Radial slide that carries a top jaw on a three-jaw chuck; 4,500 a year. Datum: chuck face, with lengths from the top jaw's tenon.

The guide is 26 wide. Two ribs, from 8 to 18 mm deep, leave a 16 mm gap; below them it is 28 wide, down to 28. From beneath, a bar's teeth push the slide: 2.8 mm thick, every 6 mm along the guide, 19.5° off square, tips 21.55 deep, roots 24.25. The bar covers 49.5 to 83.5 mm from the chuck axis. A lock with 2.4 mm blades at the same pitch, 98 mm from the chuck axis and 6 mm off the guide's middle, rises to 22.1.

The top jaw seats 6 mm in front of the face. It has a cross tenon 19.98 × 5, a lengthwise groove 12 × 3.5, and two M12 × 1.5 screws 40 apart, reaching 19 mm in. It is pushed with 61.7 kN, 25 mm above the seat.

The tenon is set 45 to 87 mm off the axis or, turned round, 80 to 121 mm; neighbours at 120° must not touch.

The slide is a milled bar of 42CrMo4, hardened through and ground, because guide faces, teeth and tapped holes are all loaded.

It is 110 mm long: 37.5 mm to one side of the tenon and 72.5 mm to the other. With the tenon at 45 mm the short end stops 7.5 mm from the axis, where 1.2 mm corner chamfers keep it off its neighbours. Turned round, the long end still covers the whole bar with the tenon at 121 mm.

Side grooves, 10.04 mm high, run on the ribs and leave a 15.5 mm web. The width is 25.96 mm. Tooth gaps are 2.86 mm wide and 2.7 mm deep, cut at 19.5° along the full length.

The flange below the ribs is the weak spot: 6 mm thick, but only 3.3 mm over a tooth gap, and it holds the jaw against tipping.

On top are a 20 mm cross slot, a 12 mm tongue and two M12 holes 23.6 mm deep, which stop 3.7 mm above the teeth.

The part in build123d (millimetres):

```python
"""Base jaw. The origin is the middle of the cross slot, on the seat, 6 mm in front of the chuck face; x runs to the long end, z to the front."""

from math import cos, radians, tan
from build123d import *

PLAY = 0.04  # off the shaft of a ground running fit
GUIDE_W = 26
RIB_Z = -8
RIB_H = 10
PITCH = 6
SLANT = 19.5
TOOTH_H = 2.7
TOOTH_W = 2.8
NORMAL_PITCH = PITCH * cos(radians(SLANT))
GAP_W = NORMAL_PITCH - TOOTH_W
WEDGE = tan(radians(SLANT))
JAW_X, SEAT_Z = 75, 6
BASE_X, BASE_L, BASE_H, WEB_W, BASE_CHAMFER = -37.5, 110, 30, 15.5, 1.2
TENON_W, TENON_H, TONGUE_W, TONGUE_H, TONGUE_X, SEAT_GAP = 20, 5, 12, 3, 28, 0.5
JAW_SCREW_X = 20
JAW_M = 12
JAW_TAP_DEPTH = 23.6
TOP_X = -41
TOP_L = 92
LOCK_X = 98
LOCK_Y = -6
GAP_X = LOCK_X + LOCK_Y * WEDGE  # the tooth gap of the lock's middle blade, on the jaw's middle
UP = (Align.CENTER, Align.CENTER, Align.MIN)
DOWN = (Align.CENTER, Align.CENTER, Align.MAX)
JAW_GAPS = [GAP_X - JAW_X + i * PITCH for i in range(-10, 9)]

with BuildPart() as jaw:
    with Locations((BASE_X + BASE_L / 2, 0, 0)):
        Box(BASE_L, GUIDE_W - PLAY, BASE_H, align=DOWN)
    chamfer(jaw.edges().filter_by(Axis.Z), BASE_CHAMFER)
    with BuildSketch(Plane.XZ):
        with Locations((BASE_X + BASE_L, 0)):
            RegularPolygon(BASE_CHAMFER, 4)
        Rectangle(TENON_W, 2 * (TENON_H + SEAT_GAP))
    extrude(amount=GUIDE_W, both=True, mode=Mode.SUBTRACT)
    with BuildSketch(Plane.YZ):  # grooves for the guide's ribs
        with Locations((0, RIB_Z - RIB_H / 2 - SEAT_Z)), GridLocations(WEB_W + GUIDE_W, 0, 2, 1):
            Rectangle(GUIDE_W, RIB_H + PLAY)
    extrude(amount=BASE_L, both=True, mode=Mode.SUBTRACT)
    for start, end in ((BASE_X, -TONGUE_X), (TONGUE_X, TOP_X + TOP_L)):
        with Locations(((start + end) / 2, 0, 0)):
            Box(end - start, TONGUE_W - PLAY / 2, TONGUE_H, align=UP)
    with BuildSketch(Plane.XY.offset(-BASE_H)):
        with Locations(*[(x, 0) for x in JAW_GAPS]):
            Rectangle(GAP_W, 2 * GUIDE_W, rotation=SLANT)
    extrude(amount=TOOTH_H, mode=Mode.SUBTRACT)
    with GridLocations(2 * JAW_SCREW_X, 0, 2, 1):
        Hole(JAW_M / 2, JAW_TAP_DEPTH)

result = jaw.part
```
